Holds a servo motor's encoder board centred over a magnet that turns with the shaft. Heights are from the machined seat in the rear casting; X and Y are from the shaft axis.

- Casting: 23 mm centring bore, 2 mm deep below the seat; M2.5 threads at (0, ±20.6); chamber 49 mm wide.
- Turning magnet holder: 16.2 mm across its corners, ending at height 5.0.
- Board: 32 mm round, 1.2 mm thick, underside at 7.6. It has 1.55 mm locating holes at (0, ±14), and three holes for 2.2 mm tapping screws at radius 13, at 60°, 180° and 300°.
- Parts up to about 1.1 mm high hang under the board near the axis.
- A metal can with a 33 mm bore slips over it, rests at height 2 and shares the two M2.5 screws.
- About 105 °C, with vibration.
- 50,000 a year.

The sensor must sit over the shaft, so every locating step is a close one. A 22.85 mm pilot, 1.4 mm long, enters the casting's 23 mm bore. Two 1.5 mm pegs enter the board's 1.55 mm holes. Together they allow 0.1 mm of offset.

PBT-GF30 is stiff at 105 °C and takes up little water, so the board's height stays steady. The part is moulded, parted under its ears.

It is a cup, 32.8 mm across and 7.6 mm high. Its walls are 1.3 to 1.5 mm thick with their draft, and its floor is 1.4 mm, or 2.8 mm over the pilot. A 19 mm hole lets the magnet holder turn with 1.4 mm to spare at its corners. The board then lies 2.6 mm above the magnet, with room for the sensor between.

Three columns inside the wall take the tapping screws, in 1.75 mm holes 6.4 mm deep. The pegs stand on two smaller ones. Outside, two ears 2 mm thick carry the M2.5 screws and give the can its seat.

The model, in CadQuery:

```python
"""Encoder carrier."""

from math import cos, radians, sin
import cadquery as cq

BOARD_T = 1.2
WEB_HOLE = 23
CARRIER_PLAY = 0.15
CARRIER_D, CARRIER_H, CARRIER_WALL, CARRIER_PILOT_H, CARRIER_HOLE = 32.8, 7.6, 1.4, 1.4, 19
EAR_R, EAR_W, EAR_T = 20.6, 6.4, 2
BOARD_SCREW_R = 13
BOARD_PEG_R = 14
BOARD_PEG = 1.5
MOULD_DRAFT = 1
CLEARANCE = {1.6: 1.8, 2.5: 2.9, 3: 3.4}


def polar(radius, angle):
    return radius * cos(radians(angle)), radius * sin(radians(angle))


BOARD_SCREWS = [polar(BOARD_SCREW_R, 60 + 120 * k) for k in range(3)]
BOARD_PEGS = [(0, -BOARD_PEG_R), (0, BOARD_PEG_R)]


def turned(points):
    """A body of revolution about Z, from its (radius, z) corners."""
    return cq.Workplane("XZ").polyline(points).close().revolve(360, (0, 0, 0), (0, 1, 0))


def ear_plate(radius, thickness):
    """A disc with the two ears by which carrier and can are screwed down."""
    return (
        cq.Workplane("XY")
        .slot2D(2 * EAR_R + EAR_W, EAR_W, 90)
        .extrude(thickness)
        .union(cq.Workplane("XY").circle(radius).extrude(thickness))
        .edges("|Z")
        .filter(lambda e: 1 < abs(e.Center().y) < EAR_R - 1)
        .fillet(1)
    )


top = cq.Workplane("XY", origin=(0, 0, CARRIER_H))

pocket_outline = (
    cq.Sketch()
    .circle(CARRIER_D / 2 - CARRIER_WALL)
    .parray(BOARD_SCREW_R + 2, 60, 360, 3)
    .slot(4, 4.6, mode="s")
    .reset()
    .parray(BOARD_PEG_R + 2, 90, 360, 2)
    .slot(4, 2.2, mode="s")
    .reset()
    .clean()
)
pocket = top.placeSketch(pocket_outline).extrude(CARRIER_WALL - CARRIER_H, taper=MOULD_DRAFT)

pilot = (
    cq.Workplane("XY")
    .circle((WEB_HOLE - CARRIER_PLAY) / 2)
    .extrude(-CARRIER_PILOT_H, taper=MOULD_DRAFT)
)

carrier = (
    ear_plate(CARRIER_D / 2, EAR_T)
    .union(cq.Workplane("XY").circle(CARRIER_D / 2).extrude(CARRIER_H, taper=MOULD_DRAFT))
    .cut(pocket)
    .union(pilot)
    .copyWorkplane(top)
    .pushPoints([(0, 0)])
    .hole(CARRIER_HOLE)
)

peg = turned([(0, 0), (BOARD_PEG / 2, 0), (BOARD_PEG / 2, BOARD_T), (BOARD_PEG / 2 - 0.3, BOARD_T + 0.5), (0, BOARD_T + 0.5)])
for x, y in BOARD_PEGS:  # two pegs centre the board
    carrier = carrier.union(peg.translate((x, y, CARRIER_H)))

carrier = (
    carrier.copyWorkplane(top)
    .pushPoints([(0, EAR_R), (0, -EAR_R)])
    .hole(CLEARANCE[2.5])
    .copyWorkplane(top)
    .pushPoints(BOARD_SCREWS)
    .hole(2 * 0.875, CARRIER_H - 1.2)
)

result = carrier
```
